- Keeps the inner rings of two angular contact bearings apart on a drive shaft in a robot's wrist, and so sets their preload.
- Bearings: 25 × 47 × 12 mm, back to back. Their inner rings' faces reach from 25 to 35.5 mm across.
- The outer rings stand against a shoulder in the hub, 5 mm wide with a 41 mm bore.
- The shaft is 25 mm and turns with the spacer.
- An end screw clamps the stack with 18 kN.
- Yearly need 100. Grease all round.

The length decides everything here: nominally 5 mm, like the hub's shoulder. Each spacer is lapped to the shoulder of its own hub, because a few microns change the preload.

The outside is my choice. At 31 mm the spacer bears only on the inner rings, stops well short of the outer ones and clears the hub's bore by 5 mm all round. After the 0.2 mm chamfers, the end faces measure 225 mm². Under 18 kN that is 80 MPa, which plain C45 bears without hardening.

The bore is 25.1 mm, so the spacer slides on the shaft and settles flat between the rings. It is turned from bar and left bare, since a coat would spoil the lapped length.

The model, in CadQuery:

```python
"""Cross spacer."""

import cadquery as cq

EAR_BACK = -60
RUNNING = 0.1
HUB_END = -89
CROSS_BEARING = (25, 47, 12)  # 7005, a pair back to back
SPACER_ENDS = HUB_END + CROSS_BEARING[2], EAR_BACK - CROSS_BEARING[2]  # the spacer is lapped to the hub's shoulder, which sets the preload

spacer = (
    cq.Workplane("XY", origin=(0, 0, SPACER_ENDS[0]))
    .circle(31 / 2)
    .circle((CROSS_BEARING[0] + RUNNING) / 2)
    .extrude(SPACER_ENDS[1] - SPACER_ENDS[0])
    .edges("%CIRCLE")
    .chamfer(0.2)
)

result = spacer
```
